- A flail rotor is fitted from below through a slot in the side plate of its housing. This part shuts the slot afterwards, so that cuttings and stones don't reach the bearing and belts outside.
- Datum: the rotor's axis. The slot is 40 mm wide, with a half-round upper end centred on the axis, and runs down to the plate's sloping lower edge, 152 mm below the axis at the slot's rear side and 157 mm at its front.
- The shaft in the slot is 35 mm in diameter and turns at 2,840 rpm.
- A flange bearing outside is held by M10 bolts whose nuts lie inside. The two lower ones are 41.5 mm to each side and 41.5 mm below the axis.
- The flails pass 43 mm inside the side plate.
- It must come off without removing the rotor. 300 a year.

The rotor is already in place when this part goes on, so it can't have a closed hole for the shaft. I end the plate at the height of the axis and cut a half-round notch of 37 mm into its top edge. It then slides up from below, with 1 mm clear of the shaft. Above the axis the slot's round end stays open, a gap of 2.5 mm round the shaft. Cuttings and grit that enter there reach the bearing's seal. They can also fall down the slot behind this plate and come out at the belts, as the bearing's flange covers the slot only to 54 mm below the axis. So as drawn, the part doesn't keep cuttings from the bearing or the belts. A second plate like this one must go on upside down, under the bearing's two upper nuts. The two meet at the height of the axis and leave only the 1 mm that the shaft needs to turn. Dust and fine chaff can still pass that gap, and the bearing's own seals have to keep them out.

It needs no screws of its own. Two 11 mm holes put it under the bearing's lower nuts, which clamp it to the side plate.

The plate is 112 mm wide at the bolts and narrows to 64 mm at the foot, where it still laps the slot by 12 mm on each side. Its lower edge slopes to stay within the side plate's own, which leaves the last 5 to 7 mm of the slot open. It is laser-cut from 3 mm S235, stiff enough over a 40 mm gap to turn stones away, and leaves 40 mm to the flails. It is powder coated.

CAD program (build123d, mm):

```python
"""Slot cover. Shuts the rotor's slot from inside, under the two lower nuts of the bearing."""

import math
from build123d import *

SIDES = (-1, 1)
CUT = Mode.SUBTRACT
CLEAR = {3: 3.4, 4: 4.5, 5: 5.5, 6: 6.6, 8: 9, 10: 11, 12: 13, 16: 17}
HOOD_T = 3
UNIT_SIDE = 108
UNIT_BOLTS = 83
STUB_D = 35


def outline(*corners):
    """A face through corners (x, y) or (x, y, corner radius)."""
    points, runs = [Vector(c[0], c[1]) for c in corners], []
    for k, corner in enumerate(corners):
        here = points[k]
        back, on = (points[k - 1] - here).normalized(), (points[(k + 1) % len(points)] - here).normalized()
        radius, half = corner[2] if len(corner) > 2 else 0, math.radians(back.get_angle(on)) / 2
        reach = radius / math.tan(half)
        crown = here + (back + on).normalized() * (radius / math.sin(half) - radius) if radius else None
        runs.append((here + back * reach, crown, here + on * reach))
    edges = []
    for (start, crown, end), following in zip(runs, runs[1:] + runs[:1]):
        if crown is not None:
            edges.append(Edge.make_three_point_arc(start, crown, end))
        if (following[0] - end).length > 1e-6:
            edges.append(Edge.make_line(end, following[0]))
    face = Face(Wire(edges))
    return face if face.normal_at().Z > 0 else -face


def holes(diameter, *places):
    """Round holes in the open sketch."""
    with Locations(*places):
        Circle(diameter / 2, mode=CUT)


UNIT_HOLES = [(x * UNIT_BOLTS / 2, y * UNIT_BOLTS / 2) for x in SIDES for y in SIDES]
ROTOR_SLOT = STUB_D + 5

half, lap = UNIT_SIDE / 2 + 2, ROTOR_SLOT / 2 + 12
with BuildPart() as part:
    with BuildSketch():
        add(outline((-half, 0, 6), (-half, -half, 20), (-lap, -146, 6), (lap, -150, 6), (half, -half, 20), (half, 0, 6)))
        holes(STUB_D + 2, (0, 0))
        holes(CLEAR[10], *[at for at in UNIT_HOLES if at[1] < 0])
    extrude(amount=HOOD_T)

result = part.part
```
